Design the right-hand leg that hangs from a chair's front cross tube and carries one side of a folding footplate. Origin: top of the leg's front face. The leg leans 4° from the vertical, its foot forward.

- Top: welds under a level 30 × 30 × 3 mild steel tube.
- Foot: the footplate's pivot is 11 ahead of the front face and 379 down, measured square to the leg and along it. In use the plate droops 6° below level, its upper face 10 below the pivot. The leg's foot is the stop that its tail presses up against.
- A thin calf panel welds to the front, a pivot lug to the outer side.
- A leg strap needs an M5 rivet nut (7 mm hole, 3 mm wall) on the outer side, 180 down.

Someone may stand with 1,500 N on this side's front corner, 180 mm ahead of the leg's top. 20 a year.

I use 20 × 30 × 3 box tube in S235, sawn and mitred, then welded and powder coated with the frame. The 20 mm side lies fore and aft, the 30 mm side across.

Bending at the top decides the section: 1,500 × 180 = 270 N m on 1,341 mm³ is 201 MPa, below the 235 MPa yield, with the whole load on one leg. Shared between two legs it is half that.

The mitres do the locating. The top is cut at 4°, so it meets the level tube squarely while the leg leans. The foot is cut at 10°, the lean plus the footplate's 6° droop, so the plate's tail meets the full end of the tube and no separate stop is needed. The front face is 387 mm long.

One 7 mm hole, through the outer wall only, takes the strap's rivet nut.

The part in build123d (millimetres):

```python
"""Right hanger. z runs up along the leaning leg, on the tube's middle line, and x forward: the top of the front face is at (10, 0, 0)."""

import math
from build123d import *

RIVET_NUT = {4: (6, 6.9, 0.5, 10, 4.5), 5: (7, 10, 1, 12, 5.5), 6: (9, 13, 1.5, 14, 6.5)}  # hole, head, its height, shank, thread
TUBE, WALL, TUBE_CORNER = 30, 3, 4
FLAT_TUBE = 20
LEG_LEAN = 4
LEG_STRAP_Z = -180
FOOT_PIVOT = (11, -379)
FOOT_DROOP = 6
KNUCKLE_D = 20
HIGH = (Align.CENTER, Align.CENTER, Align.MAX)
TO_RIGHT, TO_LEFT = Rot(90, 0, 0), Plane((0, 0, 0), x_dir=(-1, 0, 0), z_dir=(0, 1, 0)).location
OUTWARD = {-1: TO_RIGHT, 1: TO_LEFT}


def sin(angle):
    return math.sin(math.radians(angle))


def cos(angle):
    return math.cos(math.radians(angle))


def tan(angle):
    return math.tan(math.radians(angle))


def drilled(d, depth):
    """A hole that goes down from each current location."""
    Cylinder(d / 2, depth, align=HIGH, mode=Mode.SUBTRACT)


def figure(*points, plane=Plane.XY):
    """A polygon; a third number rounds that corner."""
    with BuildSketch(plane) as sketch:
        Polygon(*[p[:2] for p in points], align=None)
        for x, y, radius in [p for p in points if len(p) > 2]:
            fillet(sketch.vertices().sort_by_distance((x, y, 0))[0], radius)
    return sketch.sketch


def box_section(w, h, plane):
    with BuildSketch(plane) as sketch:
        RectangleRounded(w, h, TUBE_CORNER)
        RectangleRounded(w - 2 * WALL, h - 2 * WALL, TUBE_CORNER - WALL, mode=Mode.SUBTRACT)
    return sketch.sketch


HANGER_SLOPE = LEG_LEAN + FOOT_DROOP
HANGER_END = FOOT_PIVOT[1] + (FOOT_PIVOT[0] * sin(HANGER_SLOPE) - KNUCKLE_D / 2) / cos(HANGER_SLOPE)
side = -1

ends = [(x, z - (x - FLAT_TUBE / 2) * tan(slope)) for z, slope, way in ((0, LEG_LEAN, 1), (HANGER_END, HANGER_SLOPE, -1)) for x in (way * FLAT_TUBE, -way * FLAT_TUBE)]
with BuildPart() as tube:
    extrude(box_section(FLAT_TUBE, TUBE, Plane.XY.offset(10)), HANGER_END - 20)
    extrude(figure(*ends, plane=Plane.XZ), TUBE, both=True, mode=Mode.INTERSECT)
    with Locations(Pos(0, side * TUBE / 2, LEG_STRAP_Z) * OUTWARD[side]):
        drilled(RIVET_NUT[5][0], WALL)

result = tube.part
```
